Design the insulating body of a plug that closes the rear of a 24 kV rubber connector. It joins two metal inserts and passes 75 N m between them.

The datum is the front face of the live insert. That insert is 31 mm across for 10 mm, then 34, and ends in a dome at 26 mm; its face must stand free to press on a washer. The earthed insert is a disc, 38 across, from 35.5 to 45.5 mm, with eight blind flutes and a hexagon behind it that has to stay clean.

The rubber socket is 40 mm across up to 1 mm behind the datum and widens to 50 at 41 mm. From there to 45.5 mm a rubber cap, 51 mm in the bore, grips the body. The socket is greased, and the joints must shut out air and water at 125 kV impulse. There are 60,000 a year.

The body must insulate, stay stiff under torque and leave no air against the metal. Filled epoxy, cast round both inserts and gelled under pressure, does all three. In the 9.5 mm between the inserts the body is about 50 mm across, so 75 N m makes only 3 MPa in torsion.

The cone runs from 43 to 53 mm over 40 mm, 3 mm larger than its socket all along. The stretched rubber then presses on the whole surface, which shuts out air and water without a separate seal. The mould parts at the back, because a flash line across the cone would let air in.

The nose starts 1 mm behind the live insert's face, so only metal bears on the washer. The last 4.5 mm are a cylinder of 53 mm, 2 mm more than the cap's bore. The back is flush with the earthed disc, where the mould's lid seats and keeps resin off the hexagon.

CAD program (OpenSCAD, mm):

```openscad
// Plug body. Its back is flush with the outer insert's disc.

$fn = 96;
eps = 0.01;

PLUG_STRETCH = 3;
PALM_W = 41;
PALM_T = 10;
REAR = 53;
RECESS_DEPTH = 3.5;
THROAT_W = PALM_W - 1;
WASHER_T = 3.5;
PLUG_AT = PALM_T / 2 + WASHER_T;
PLUG_TIP = THROAT_W + PLUG_STRETCH;
PLUG_FOOT = 53;
PLUG_NOSE = 1;
PLUG_LENGTH = 45.5;
PLUG_CONE = REAR - RECESS_DEPTH - PLUG_AT;
KNURL_D = 31;
KNURL_LENGTH = 10;
INSERT_D = 34;
INSERT_LENGTH = 26;
INSERT_ROUND = 10;
DISC_D = 38;
DISC_T = 10;
DISC_ROUND = 3;
DISC_AT = PLUG_LENGTH - DISC_T;
FLUTES = 8;
FLUTE_D = 16;
FLUTE_DEPTH = 4;
FLUTE_AT = (DISC_D + FLUTE_D) / 2 - FLUTE_DEPTH;

function xy(c) = [c[0], c[1]];
function unit(v) = v / norm(v);

// The arc of radius r that rounds corner p between its neighbours a and b.
function arc(a, p, b, r) =
    let (u = unit(a - p), v = unit(b - p),
         angle = acos(u * v),
         side = sign(cross(v, u)),
         centre = p + (u + v) * r / sin(angle),
         start = atan2(-u[1], -u[0]) - 90 * side,
         sweep = side * (180 - angle),
         steps = ceil(abs(sweep) / 360 * $fn))
    [for (i = [0 : steps])
        let (t = start + sweep * i / steps)
        centre + r * [cos(t), sin(t)]];

// A half section through corners [radius, along] or [radius, along, rounding].
function profile(corners) =
    let (n = len(corners))
    [for (i = [0 : n - 1])
        let (c = corners[i])
        each len(c) == 3
            ? arc(xy(corners[(i + n - 1) % n]), xy(c), xy(corners[(i + 1) % n]), c[2])
            : [c]];

// The solid of revolution of that half section.
module turned(corners) {
    rotate_extrude() polygon(profile(corners));
}

// Knurled next to its face to take the plug's torque, then swelling to key it in the epoxy, then domed.
module inner_insert() {
    // The knurl is rolled on the lathe, but drawn plain
    r = INSERT_D / 2;
    neck = KNURL_D / 2;
    turned([
        [0, 0],
        [neck, 0, 0.5],
        [neck, KNURL_LENGTH, 2],
        [r, KNURL_LENGTH + 2 * (r - neck), 6],
        [r, INSERT_LENGTH, INSERT_ROUND],
        [0, INSERT_LENGTH]
    ]);
}

// Blind flutes key the disc in the epoxy against torque and pull; its rim stays whole and round toward the live insert.
module outer_insert_disc() {
    difference() {
        turned([
            [0, 0],
            [DISC_D / 2, 0, DISC_ROUND],
            [DISC_D / 2, DISC_T + eps],
            [0, DISC_T + eps]
        ]);
        for (i = [0 : FLUTES - 1])
            rotate([0, 0, i * 360 / FLUTES])
                translate([FLUTE_AT, 0, DISC_ROUND])
                    cylinder(d = FLUTE_D, h = DISC_T);
    }
}

difference() {
    turned([
        [0, PLUG_NOSE],
        [PLUG_TIP / 2, PLUG_NOSE, 1],
        [PLUG_FOOT / 2, PLUG_CONE, 5],
        [PLUG_FOOT / 2, PLUG_LENGTH, 1.5],
        [0, PLUG_LENGTH]
    ]);
    inner_insert();
    translate([0, 0, DISC_AT]) outer_insert_disc();
}
```
